- Closes the open top of a robot's elbow housing round the motor that sticks up out of it. It keeps dust and scraps of sack out; it need not seal.
- Datum: motor axis, housing's top face.
- Housing: 190 mm outside, wall 10 thick, with four M4 threads on a 180 circle, at 30° to either side of the x axis.
- Motor: 100 square where it passes the lid, sides along x and y, with an upright groove down each corner, 20 wide and round-bottomed, that reaches in to 47.5 from the axis. Higher up, a plug socket stands 14 out from one side.
- The lid must come off with the motor and its plug in place.
- No load beyond a hand leaning on it.
- The housing's top is to be covered on 120 robots a year.

A one-piece lid would have to come up over the plug. Split across the middle, it slides in from both sides, and the two halves are the same piece, so 240 a year are cut to one outline.

Each half is 2 mm DC01 sheet, laser-cut flat and painted. It carries no load, and the housing's wall backs its whole rim. The rim has the housing's 95 mm radius, so nothing stands out to catch a sack.

The opening is 101 mm square, which leaves 0.5 mm along the motor's sides. At the corners its 10 mm radii and the motor's round-bottomed grooves leave four nearly round holes 20 mm across, and left open they would let dust and scraps of sack fall through. So each is filled by a plug of closed-cell silicone foam, 24 mm across and 20 long, 480 a year. The 4 mm of squeeze holds it in place, half of it above the sheet to grip. The plugs are pressed in from above once the halves are screwed down, and pulled out before they come off. Each half stops 0.2 mm short of the middle, so coated edges don't push each other apart. Two 4.5 mm holes a half, at (±78, 45), meet the threads in the middle of the housing's wall.

The model, in build123d:

```python
"""Elbow lid."""

import math
from build123d import *

CLEAR = {4: 4.5, 5: 5.5, 6: 6.6, 8: 9, 10: 11, 12: 13.5, 16: 17.5, 20: 22}


def ring(pcd, count, start=0):
    """Points evenly round a pitch circle."""
    return [(pcd / 2 * math.cos(a), pcd / 2 * math.sin(a)) for a in (math.radians(start + 360 * k / count) for k in range(count))]


ELBOW_SERVO = dict(side=100, pcd=115, m=8, spigot=95, corner=5, brake=25, length=165, shaft=19, reach=55)
HUB_D = 190
HUB_WALL = 10
LID_T, LID_SCREWS = 2, [p for p in ring(HUB_D - HUB_WALL, 6, 30) if abs(p[0]) > 1]
HUB_R = HUB_D / 2
servo = ELBOW_SERVO

with BuildPart() as lid:
    with BuildSketch():
        Circle(HUB_R)
        if servo:
            RectangleRounded(servo["side"] + 1, servo["side"] + 1, 10, mode=Mode.SUBTRACT)  # each corner makes a round hole with the motor's groove, for a foam plug
            with Locations((0, 0.2)):
                Rectangle(HUB_D, HUB_D, align=(Align.CENTER, Align.MAX), mode=Mode.SUBTRACT)
        with Locations(*LID_SCREWS):
            Circle(CLEAR[4] / 2, mode=Mode.SUBTRACT)
    extrude(amount=LID_T)

result = lid.part
```
